We need the hand screw for fine rotation in a mask aligner. Its tip pushes an arm, Ø8, at 58 mm from the axis about which the wafer turns. The arm turns with the wafer. It points straight out from that axis and ends 64 mm from it, at mid-travel midway between two posts that stand 24 mm apart. A spring plunger opposite keeps the arm on the tip with 3.4 to 18 N. The wafer must turn 7° each way, and a degree of the knob should shift the wafer's edge, 50 mm out, by little more than 1 µm.

Distances count from the arm's axis at mid-travel. The screw runs in a brass bush, threaded M5 x 0.5 from 14.5 to 30. Bush and screw are put together first and then pushed through an 8 mm hole in one post (the plunger sits in the other), so nothing at the tip may be wider than that. The screw itself must end the travel both ways and must not come out in the hand.

There is 11 mm free above its axis. Allow for 100 N sideways on the knob. Clean room, 30 a year.

Half a millimetre a turn at 58 mm is 0.49°, and at the wafer's edge 0.5 x 50/58/360 gives 1.2 µm per degree of the knob. 7° needs 58 x tan 7° = 7.1 mm each way.

The screw carries its own stops, set 7.2 mm from the bush on either side at mid-travel. Outward, a 3.2 mm retaining clip in a groove near the tip meets the bush; its 7.3 mm outside still passes the 8 mm hole. Inward, a Ø6 shoulder does. The tip is a plain Ø4, so the thread never touches the arm.

The arm slants across the tip as it turns, so the tip is crowned to a radius of 4 mm. A flat one would bear on its edge, 1.75 mm off the screw's axis. Outward, 7° would then need 59.75 x tan 7° + 0.03 = 7.37 mm, but the clip stops the screw at 7.2, which is 6.8°. Inward, the arm would meet the plunger's post at 7.12 mm, before the shoulder stops the screw. On the crown, 7° takes 58 x tan 7° + 8 x (1/cos 7° - 1) = 7.18 mm at most. With the shoulder on the bush the arm stands at 7.14°, and its end reaches 64 x sin 7.14° + 4 x cos 7.14° = 11.9 mm of the 12 to the post, so it stays 0.1 mm clear.

Drawn right out, the knob's middle stands 28.7 mm from the bush. 100 N there, on a thread core with a section modulus of 8.3 mm³, makes about 350 MPa. 303 stainless would bend, so it is 17-4PH, bought heat-treated.

The knob is Ø12 and 11 mm long, in one piece with the screw, and stays well inside the free height. All of it is turned, threaded and knurled from one bar.

CAD program (FreeCAD, mm):

```python
"""Theta screw. Its shoulder and a clip at its tip meet the bush at the ends of the fine range.

z = 0 is the tip, 4 from the arm's axis at mid-travel, and z runs toward the knob.
"""

import math
import FreeCAD as App
import Part
from FreeCAD import Vector

FINE_PITCH = 0.5
THETA_FINE = 7
THETA_Y = -58
POST_X = 16.5
POST_W = 9
ARM_D = 8
TIP_CROWN = 4  # radius; a flat tip would bear on its edge as the arm slants
THETA_PUSH, THETA_BUSH_IN = -THETA_Y * math.tan(math.radians(THETA_FINE)), 6.5
THETA_CLIP = POST_X + POST_W / 2 - THETA_BUSH_IN - ARM_D / 2 - round(THETA_PUSH + 0.05, 1)


def ring_groove(inner, outer, z0, z1):
    return spun([(inner, z0), (outer, z0), (outer, z1), (inner, z1)])


def spun(profile):
    """Revolves an outline of (radius, z) about z."""
    points = [Vector(r, 0, z) for r, z in profile]
    outline = Part.Face(Part.makePolygon(points + points[:1]))
    return outline.revolve(Vector(0, 0, 0), Vector(0, 0, 1), 360)


def turned(start, *steps, edge=0.3):
    """A stepped shaft along z: each step is a diameter and the z where it ends. Outer corners are chamfered."""
    radii, profile, z = [0, *[d / 2 for d, _ in steps], 0], [(0, start)], start
    for before, radius, after, (_, end) in zip(radii, radii[1:], radii[2:], steps):
        profile += [(radius - edge, z), (radius, z + edge)] if radius - before > 1.5 * edge > 0 else [(radius, z)]
        profile += [(radius, end - edge), (radius - edge, end)] if radius - after > 1.5 * edge > 0 else [(radius, end)]
        z = end
    return spun([*profile, (0, z)])


def stud(d, shoulder, pitch):
    """Steps of a thread that runs up to a shoulder and ends in a relief."""
    return (d, shoulder - 2 * pitch), (round(d - 1.5 * pitch, 1), shoulder)


part = turned(-1, (4, THETA_CLIP + 1), *stud(5, 33.2, FINE_PITCH), (6, 42), (12, 53), edge=0.25)  # 1 over length, which the crown takes off
around_crown = Part.makeCylinder(3, 3, Vector(0, 0, -2)).cut(Part.makeSphere(TIP_CROWN, Vector(0, 0, TIP_CROWN)))
part = part.cut(around_crown)
part = part.cut(ring_groove(1.6, 3, THETA_CLIP - 0.65, THETA_CLIP))  # DIN 6799 3.2

result = part
Part.show(result)
```
